Design the long member of a surgical robot's upper arm, 40 a year. It joins two end plugs, each 80.38 mm in diameter and 20 mm long, whose shoulders stand 264.15 mm apart on one axis; the elbow plug's collar is 86 mm across, and both plugs must keep their angle to each other. Each plug has a 4 mm reamed hole for a pin, 10 mm from its shoulder, and the two holes lie on the same side. The member bends under up to 190 Nm and twists under up to 190 Nm, lets three 2.2 mm wires through, is wiped with disinfectant, and hangs on the shoulder motor, so it should weigh less than 0.7 kg.

Bending with little weight calls for a thin tube as wide as the collar allows: 86 mm outside with a 3 mm wall, in drawn 6061-T6. It weighs 0.55 kg.

A drawn bore isn't true enough for a bonded joint, so both ends are bored to 80.5 mm, 20.5 mm deep. That leaves a glue gap of 0.06 mm all round, and the extra half millimetre lets the tube's end, not the plug's, meet the shoulder. The wall there is 2.75 mm; 190 Nm of bending gives 13 MPa, and as much twist 6.5 MPa in shear. The bond covers about 5,000 mm² per end, so 190 Nm of twist shears it at only 0.94 MPa, and 190 Nm of bending at 1.9 MPa.

One 4 mm reamed hole in each end, 10 mm from the face and on the same side, takes a pin into the plug. The pins set the angle while the glue cures and hold the link together if it fails. The full twist then puts 4.7 kN on a pin, 375 MPa in shear, so the pins must be hardened: soft ones may break. The tube's hole would be dented, at 430 MPa, but not torn. The tube is faced to length on the lathe and anodised.

The part in CadQuery (millimetres):

```python
"""Upper tube."""

import cadquery as cq

SHOULDER_OFFSET = 135.85
UPPER_ARM = 425
PIN = 4
LARGE_SEAM = 65
LARGE_BRANCH = SHOULDER_OFFSET - LARGE_SEAM
ELBOW_BRANCH = 78
UPPER_TUBE = (86, 3, 80.5, 180)
TUBE_PLUG, TUBE_COLLAR = 20, 2
SHOULDER_RING, SHOULDER_FLANGE = 1, 9
UPPER_SPAN = UPPER_ARM - LARGE_BRANCH - ELBOW_BRANCH


def cross_pin_holes(tube, *zs):
    """A pin through tube and plug clocks the link's ends while the bond sets, and keeps them together if it fails."""
    d, _, _, angle = tube
    return (
        cq.Workplane("YZ")
        .pushPoints([(0, z) for z in zs])
        .circle(PIN / 2)
        .extrude(d)
        .rotate((0, 0, 0), (0, 0, 1), angle)
    )


def link_tube(tube, length):
    """Drawn tube, with both ends bored for their plugs."""
    d, wall, seat, _ = tube
    deep = TUBE_PLUG + 0.5
    return (
        cq.Workplane("XY")
        .circle(d / 2)
        .circle(d / 2 - wall)
        .extrude(length)
        .cut(cq.Workplane("XY").circle(seat / 2).extrude(deep))
        .cut(cq.Workplane("XY", origin=(0, 0, length - deep)).circle(seat / 2).extrude(deep))
        .faces("<Z or >Z")
        .edges()
        .chamfer(0.3)
        .cut(cross_pin_holes(tube, TUBE_PLUG / 2, length - TUBE_PLUG / 2))
    )


UPPER_TUBE_LENGTH = UPPER_SPAN - SHOULDER_RING - SHOULDER_FLANGE - TUBE_COLLAR

result = link_tube(UPPER_TUBE, UPPER_TUBE_LENGTH)
```
